A hopper with its belt conveyor stands on two side panels above a machine table. Design the panel; one piece should serve left and right, 120 a year.

Datum is the bowl's axis and the table's face, with y to the rear.

- The panels' outer faces are 168 mm either side of the middle.
- The conveyor's frames rest 528 mm above the table. M6 bolts hold them 150 mm from the middle, at y = 378 and 505. Each frame's upright web stands about 36 mm inside the panel's outer face, so the load comes down there.
- The table has M8 threads under those same four points.
- A thin back panel is welded between the two sides at the rear. The front stays open.
- The bowl's pan reaches to y = 296, the table to y = 540.

The parts in the hopper count as 690 N; allow 250 N for hopper and conveyor. Their centre is near y = 394. The stand is wiped with water, and hands touch its edges.

Each panel carries (690 + 250) / 2 = 470 N and needs flat seats at top and bottom. I fold it from one 3 mm sheet of 304, 175 mm deep and 528 high, with all four edges turned inward.

The top and bottom flanges are 35 mm wide. They reach in almost to the conveyor's web and leave room for screw heads beside the bend. The load presses near the flange's inner edge, 32 mm from the panel. The hopper's centre lies toward the front, so I let the front half carry everything: 470 x 32 / (81 x 3² / 6) = 124 N/mm². 304 yields at about 210.

The long edges have 16 mm lips. They stiffen the tall sheet, and the rear one gives the back panel a face to be welded to. The corners are relieved, so that the four folds don't run into each other.

Hands reach the cut edges of lips and corners through the open front, and edges left as cut could slice them. I therefore have the blank deburred on both faces, holes and slots included, and its edges broken by about 0.3 mm, before it is folded. The program draws these edges square.

The bolt holes, 6.6 mm above and 9 below, lie 63.5 mm either side of the panel's middle. Turned round, the piece therefore fits the other side. The face also has four 9 mm holes and twelve upright slots.

CAD program (CadQuery, mm):

```python
"""Stand side. Lies on its outer face; y is up. The origin is the middle of that face, not the brief's datum."""

import cadquery as cq

SIDES = (-1, 1)
CLEAR = {3: 3.4, 4: 4.5, 5: 5.5, 6: 6.6, 8: 9, 10: 11}  # clearance holes by thread
RELIEF = 0.5  # how far a relief reaches past a bend
STAND_X = 168
STAND_D = 175
STAND_H = 528
STAND_T = 3
STAND_LIP = 16
STAND_FLANGE = 35
STAND_PITCH, STAND_BOLT_X = 63.5, 150
STAND_HOLE_D, STAND_HOLE_ZS, STAND_SLOT_L, STAND_SLOT_ZS = 9, (502, 445), 28, (358, 295, 115, 51)


def folded(width, length, side, t):
    """A channel along y with its sides folded up, bent to an inside radius of one thickness."""
    outer = (
        cq.Workplane("XY")
        .box(width, length, side, centered=(True, True, False))
        .edges("<Z and |Y")
        .fillet(2 * t)
    )
    inner = (
        cq.Workplane("XY", origin=(0, 0, t))
        .box(width - 2 * t, length, side, centered=(True, True, False))
        .edges("<Z and |Y")
        .fillet(t)
    )
    return outer.cut(inner)


def tray(width, height, t, side, end):
    """A sheet on z = 0 with all four edges folded up and the corners relieved."""
    relief = 2 * t + RELIEF
    sides = folded(width, height - 2 * relief, side, t)
    ends = folded(height, width - 2 * relief, end, t).rotate((0, 0, 0), (0, 0, 1), 90)
    return sides.union(ends)


middle = STAND_H / 2
bolts = [(side * STAND_PITCH, STAND_X - STAND_BOLT_X) for side in SIDES]

# The blank is deburred and its edges are broken by about 0.3 before folding; this isn't drawn
result = (
    tray(STAND_D, STAND_H, STAND_T, STAND_LIP, STAND_FLANGE)
    .copyWorkplane(cq.Workplane("XY"))
    .pushPoints([(side * STAND_PITCH, z - middle) for side in SIDES for z in STAND_HOLE_ZS])
    .circle(STAND_HOLE_D / 2)
    .cutBlind(STAND_T)
    .copyWorkplane(cq.Workplane("XY"))
    .pushPoints([(k * STAND_PITCH, z - middle) for k in (-1, 0, 1) for z in STAND_SLOT_ZS])
    .slot2D(STAND_SLOT_L, STAND_HOLE_D, 90)
    .cutBlind(STAND_T)
    .copyWorkplane(cq.Workplane("XZ", origin=(0, middle, 0)))
    .pushPoints(bolts)
    .circle(CLEAR[6] / 2)
    .cutBlind(STAND_T)
    .copyWorkplane(cq.Workplane("XZ", origin=(0, -middle, 0)))
    .pushPoints(bolts)
    .circle(CLEAR[8] / 2)
    .cutBlind(-STAND_T)
)
```
